Grip for a 7.4 kg robotic mower on wet, sloping grass: please design the tread of its drive wheels.

The wheel is a polypropylene drum, 43 mm wide. Its seat is 179 mm in diameter at the outer side and tapers by about 0.8 mm toward the inner side. A lip 183 mm across and 3 mm wide closes the outer edge. Six keys, each 4 mm wide and standing about 1.5 mm proud, run across the seat. The axle is 105 mm above the ground.

One wheel may carry the whole weight, 73 N, and the motor can apply 6 N m. The tyre must not creep round or come off, and the mower should also run smoothly on paving. Sun and water all season. 40,000 a year.

Wet grass needs lugs that dig in, and paving needs them close together. I use two rows of 24, standing 10 mm above the tread and reaching the 105 mm radius that the axle height fixes. The rows are offset by half a pitch, so a lug comes round every 7.5°. The wheel then drops at most 0.2 mm between tips. In line it would be 0.8 mm.

Each lug tapers from about 8 mm at its root to 3.5 mm, which sheds mud. One lug taking the full 57 N at its tip sees only 0.3 MPa of shear, but bending governs: 57 N x 10 mm on a root 21.5 mm long and 8 mm thick gives about 2.5 MPa. A TPE of about 70 Shore A breaks at 5 MPa or more, so the lug holds, though it leans well over; in turf its neighbours share the push.

TPE is moulded straight on to the drum. It fills in round the six keys, which take the torque at about 0.2 MPa. The lip stops it outward; inward it relies on its bond to the polypropylene. A low ridge runs round the middle, where the mould parts. The outer side has six small dimples.

The model, in build123d:

```python
"""Tyre."""

import math
from build123d import *

DRAFT = 1  # degrees, on walls
RIB_DRAFT = 0.6  # on ribs, bosses and bores
WHEEL_W = 43
WHEEL_R = 105
RIM_R = 91.5
BARREL_R = 89.5
RIM_LIP = 3
TREAD_R = 95
RIDGE_R = 98
LUGS = 24  # in each of two rows
LUG_ROOT = 8.5
LUG_TIP = 3.5
SPOKES = 6
TYRE_DOTS = (93.2, 1.8, 1.5)  # radius, diameter and depth of the dimples in its outer side
KEY_W = 4  # keys under the tyre
KEY_H = 1.5


def around(r, angles, x=0, y=0):
    return [(x + r * math.cos(math.radians(a)), y + r * math.sin(math.radians(a))) for a in angles]


def slope(degrees):
    return math.tan(math.radians(degrees))


def outline(corners, inset=0, level=(0, 0)):
    """The wire round anticlockwise corners (x, y, radius), moved inward by inset, on a level (z, rise along y)."""
    stretch = math.hypot(1, level[1])
    spots = [Vector(x, y * stretch) for x, y, _ in corners]
    bends = []
    for k, (spot, (_, _, r)) in enumerate(zip(spots, corners)):
        a, b = (spot - spots[k - 1]).normalized(), (spots[(k + 1) % len(spots)] - spot).normalized()
        turn = math.atan2(a.cross(b).Z, a.dot(b))
        inward = Vector(-a.Y - b.Y, a.X + b.X).normalized()
        spot += inward * (inset / math.cos(turn / 2))
        r = max(r - math.copysign(1, turn) * inset, 0.3) if r else 0
        reach = r * abs(math.tan(turn / 2))
        bends.append((spot - a * reach, spot + inward * math.copysign(r / math.cos(turn / 2) - r, turn), spot + b * reach, r))
    edges = []
    for (start, middle, end, r), after in zip(bends, bends[1:] + bends[:1]):
        if r:
            edges.append(Edge.make_three_point_arc(start, middle, end))
        edges.append(Edge.make_line(end, after[0]))
    return Plane((0, 0, level[0]), (1, 0, 0), (0, -level[1], 1)) * Wire(edges)


def tiers(corners, *steps):
    """One outline lofted through steps (z, inset)."""
    return Solid.make_loft([outline(corners, inset, (z, 0)) for z, inset in steps], ruled=True)


def prism(corners, z0, z1, draft=DRAFT, inset=0):
    """An outline that holds at z0 and narrows toward z1."""
    return tiers(corners, (z0, inset), (z1, inset + abs(z1 - z0) * slope(draft)))


def pin(d, z0, z1, x=0, y=0, draft=RIB_DRAFT):
    """A round boss or bore that has its diameter at z0 and narrows toward z1."""
    at = Plane((x, y, z0), (1, 0, 0), (0, 0, z1 - z0))
    return Solid.make_cone(d / 2, d / 2 - abs(z1 - z0) * slope(draft), abs(z1 - z0), at) if draft else Solid.make_cylinder(d / 2, abs(z1 - z0), at)


def pins(d, z0, z1, spots, draft=RIB_DRAFT):
    return [pin(d, z0, z1, x, y, draft) for x, y in spots]


def rib(a, b, thick, z0, z1, draft=RIB_DRAFT):
    """A wall from a to b in plan, that has its thickness at z0."""
    side = Vector(a[1] - b[1], b[0] - a[0]).normalized() * (thick / 2)
    return prism([(p[0] + k * side.X, p[1] + k * side.Y, 0) for p, k in ((a, -1), (b, -1), (b, 1), (a, 1))], z0, z1, draft)


def spun(profile):
    """A half section (r, z) or (r, z, radius), revolved about z."""
    return Solid.revolve(Face(Plane.XZ * outline([(*p, 0)[:3] for p in profile])), 360, Axis.Z)


def turned(solid, angles):
    return [solid.rotate(Axis.Z, a) for a in angles]


def steps(count, first=0):
    return [first + 360 * k / count for k in range(count)]


def barrel():
    """What the tyre is moulded on: a drum with keys and a lip."""
    lip = WHEEL_W - RIM_LIP
    key = rib((BARREL_R - 2, 0), (BARREL_R + KEY_H, 0), KEY_W, lip, 0)
    return pin(2 * BARREL_R, lip, 0).fuse(pin(2 * RIM_R, lip, WHEEL_W, draft=0), *turned(key, steps(SPOKES, 180 / SPOKES)))


middle = WHEEL_W / 2
lug = [(TREAD_R - 1, -LUG_ROOT / 2, 0), (WHEEL_R, -LUG_TIP / 2, 1), (WHEEL_R, LUG_TIP / 2, 1), (TREAD_R - 1, LUG_ROOT / 2, 0)]
with BuildPart() as tyre:
    add(spun([(0, 0), (TREAD_R - 0.3, 0), (TREAD_R, middle - 1.8), (RIDGE_R - 0.1, middle - 1.5), (RIDGE_R, middle), (RIDGE_R - 0.1, middle + 1.5), (TREAD_R, middle + 1.8), (TREAD_R - 0.3, WHEEL_W), (0, WHEEL_W)]))
    add(turned(prism(lug, middle, WHEEL_W, RIB_DRAFT), steps(LUGS)) + turned(prism(lug, middle, 0, RIB_DRAFT), steps(LUGS, 180 / LUGS)))
    r, d, deep = TYRE_DOTS
    add([barrel(), *pins(d, WHEEL_W, WHEEL_W - deep, around(r, steps(SPOKES, 180 / SPOKES)), 3)], mode=Mode.SUBTRACT)

result = tyre.part
```
